This end panel closes a gas abatement cabinet where its exhaust pipe leaves, and holds the electrical sockets. Seen from outside, y runs to the right from the pipe's axis and z up from the unit's underside.

The frame's end is 457 mm wide and 356 mm high, with M4 threads at y 0 and ±170, z 52 and 343.5, and at y ±216, z 178. A fixed rim in front of it reaches z 43, and the panel must pull straight off above that.

The pipe's axis is at z 130. It ends in a 130 mm flange that can't be removed, and carries a 128 mm ring in the plane of the panel. The pipe reaches 200 °C and grows 1.8 mm outward there. No gap may admit a 12 mm finger.

A snap-in mains inlet, body 27.1 × 47.1 mm, sits at (−165, 270). Three M22 sockets sit at (−110, 270), (60, 290) and (100, 290). An M4 earth stud is welded to the panel's inside at (−135, 205). One per unit, 100 units a year.

Taking this panel off over a welded flange is what shapes it. The pipe hole is 132 mm, which passes the 130 mm flange with 1 mm all round. Once the panel is on, the 128 mm ring fills the hole to within 2 mm, far too narrow for a finger. The ring doesn't touch the panel, so the pipe can grow its 1.8 mm freely.

The lower edge lies at z 44, 1 mm above the rim. If it reached lower it would be caught behind the rim, and would have to be lifted before it came away. The outline is 453 × 309 mm.

It is 1.5 mm DC01, laser-cut flat and powder coated; the frame stiffens its edges. Eight 5 mm holes leave the M4 screws 0.5 mm of play all round. The mains inlet snaps into a 27.5 × 47.5 mm cutout, 0.4 mm larger than its body, and three 22.3 mm holes take the sockets. The earth stud is a bought part and isn't in the model. It is welded on before coating and masked, because screws through a coated panel are no sure earth for one that carries the mains.

The model, in CadQuery:

```python
"""Outlet panel, drawn flat: X and Y here are the brief's y and z, and the outer face lies at Z = SHEET."""

import cadquery as cq

HEIGHT = 356
DEPTH = 457
TUBE = 25
SHEET = 1.5
PANEL_HOLE = 5  # wide for M4, over a frame that is drilled after welding
PAN_HIGH = 43
SIDE_Y = DEPTH / 2
RAIL_Y = SIDE_Y - TUBE / 2
MID_Z = HEIGHT / 2
HIGH_Z = HEIGHT - TUBE / 2
CROSS_Z = PAN_HIGH + 9
PANEL_HIGH = 350
PANEL_DEEP = 453
PANEL_R = 2
END_PANEL_HIGH = 309  # it ends over the pan's rim and comes straight off
END_PANEL_Z = MID_Z + (PANEL_HIGH - END_PANEL_HIGH) / 2
END_SCREW_Y = [-170, 0, 170]
END_SCREWS = [(y, z) for z in (CROSS_Z, HIGH_Z) for y in END_SCREW_Y] + [(-RAIL_Y, MID_Z), (RAIL_Y, MID_Z)]
PIPE_Z = 130
ISO_D = 130
OUTLET_HOLE = ISO_D + 2
BUTTON_HOLE = 22.3  # IEC 60947-5-1, size D22
INLET_AT, SOCKET_AT, JACKS_AT = (-165, 270), (-110, 270), [(60, 290), (100, 290)]  # y and z on the right end
INLET_CUTOUT = (27.5, 47.5)  # for the IEC 60320 C14 entry module

inlet = (
    cq.Workplane("XY")
    .moveTo(*INLET_AT)
    .rect(*INLET_CUTOUT)
    .extrude(SHEET)
    .edges("|Z")
    .fillet(PANEL_R)
)

panel = (
    cq.Workplane("XY")
    .moveTo(0, END_PANEL_Z)
    .rect(PANEL_DEEP, END_PANEL_HIGH)
    .extrude(SHEET)
    .edges("|Z")
    .fillet(PANEL_R)
    .faces(">Z")
    .workplane(origin=(0, 0, 0))
    .pushPoints(END_SCREWS)
    .hole(PANEL_HOLE)
    .pushPoints([(0, PIPE_Z)])
    .hole(OUTLET_HOLE)
    .pushPoints([SOCKET_AT, *JACKS_AT])
    .hole(BUTTON_HOLE)
    .cut(inlet)
)

result = panel
```
